- Leads filtered air from the dust bin to the fan of a robot vacuum, right under its top.
- Datum: the fan's axis and the upper face of its casing; x to the robot's left, y forward, z up.
- Fan: 28 mm eye, facing up. A soft foam ring, 30 mm inside and 3.2 mm thick, seals it, to be squeezed by 25 to 35%.
- Bin port: 104 mm wide, centred on x -34, from z 4.2 to 13.5. The duct's mouth lies at y -94.4 and carries a glued lip seal with a 2 mm foot.
- Chassis bosses for 2.9 mm screws: (25.5, -62) and (-72.5, -51.5), tops at z 2.2.
- A separate flat lid, 1.8 mm thick, will be welded on at z 13.5. Ribs of the top shell begin at z 15.8.
- Suction: 2,200 Pa, which must not leak.
- 50,000 a year.

With only 9.3 mm of height the air needs width, so the duct is a flat tray: as wide as the port at the rear, then narrowing to a round nose of 20 mm radius about the fan's axis. The mouth has 104 x 9.3 = 970 mm², and the hole over the eye, 30 mm across, 707 mm². Air reaches that hole mostly from the rear, through about half of the 877 mm² round its edge, so this is the tightest place.

ABS is stiff enough and welds well to a lid of its own kind. Suction pulls the floor upward with about 7,000 mm² x 0.0022 = 15 N, spread over a 2 mm plate with 1.8 mm walls round it.

The underside rests on the bosses at 2.2 mm. The foam ring is therefore pressed from 3.2 to 2.2 mm, or 31%. Two ears, 2 mm thick, take the screws. The tray is open toward the lid, so it draws from a plain two-part mould without slides.

The part in CadQuery (millimetres):

```python
"""Inlet duct, drawn with the robot lying on its top: x and y run as in the brief, but z runs down from the robot's top face. The fan's axis is at x 34, y 17, and the upper face of its casing at z 23.5."""

import math
import cadquery as cq

DRAFT = 0.6
BOSS_D = 6.2
CLEAR_D = 3.3
PARTING_Z = 57
BAY_Y = -79.5
FAN_X = 34
FAN_Y = 17
FAN_EYE_D = 30
PORT_X, PORT_Z0, PORT_Z1, DUCT_Z, DUCT_NOSE_R = 52, 10, 19.3, 21.3, 20
DUCT_CORNER_R = 6
DUCT_EARS = [(59.5, -45), (-38.5, -34.5)]
SEAL_SEAT = 1.7


def polar(r, angle, centre=(0, 0)):
    return centre[0] + r * math.cos(math.radians(angle)), centre[1] + r * math.sin(math.radians(angle))


def lean(height):
    """What the draft amounts to over a height."""
    return height * math.tan(math.radians(DRAFT))


def bulkhead_y(z):
    return BAY_Y + lean(PARTING_Z - z)


def duct_plan(z, less=0.0, mouth=0.0):
    """The flat duct from the bin's port to the fan's eye."""
    x, r, y = PORT_X + 2 - less, DUCT_NOSE_R - less, bulkhead_y(PORT_Z1) + SEAL_SEAT - mouth
    corner = (-x, -64 - less / 2)
    fan = (FAN_X, FAN_Y)
    reach = math.dist(corner, fan)
    bearing = math.degrees(math.atan2(FAN_Y - corner[1], FAN_X - corner[0]) + math.asin(r / reach)) + 90
    # centre of the corner's rounding
    setback = DUCT_CORNER_R * math.tan(math.radians((180 - bearing) / 2))
    centre = (corner[0] + DUCT_CORNER_R, corner[1] - setback)
    return (
        cq.Workplane("XY", origin=(0, 0, z))
        .moveTo(-x, y)
        .lineTo(x, y)
        .lineTo(x, FAN_Y)
        .threePointArc(polar(r, bearing / 2, fan), polar(r, bearing, fan))
        .lineTo(*polar(DUCT_CORNER_R, bearing, centre))
        .threePointArc(polar(DUCT_CORNER_R, (bearing + 180) / 2, centre), (-x, centre[1]))
        .close()
    )


ear_w = BOSS_D + 0.8
ears = (
    cq.Workplane("XY", origin=(0, 0, PORT_Z1))
    .pushPoints([(x - math.copysign(2.5, x), y) for x, y in DUCT_EARS])
    .slot2D(5 + ear_w, ear_w)
    .extrude(DUCT_Z - PORT_Z1)
)
cavity = duct_plan(PORT_Z1, 1.8, 3).extrude(PORT_Z0 - 1 - PORT_Z1, taper=-DRAFT)
fan_eye = cq.Workplane("XY").center(FAN_X, FAN_Y).circle(FAN_EYE_D / 2).extrude(30)
screw_holes = cq.Workplane("XY", origin=(0, 0, 15)).pushPoints(DUCT_EARS).circle(CLEAR_D / 2).extrude(15)

result = (
    duct_plan(DUCT_Z)
    .extrude(PORT_Z0 - DUCT_Z, taper=DRAFT)
    .union(ears)
    .cut(cavity)
    .cut(fan_eye)
    .cut(screw_holes)
)
```
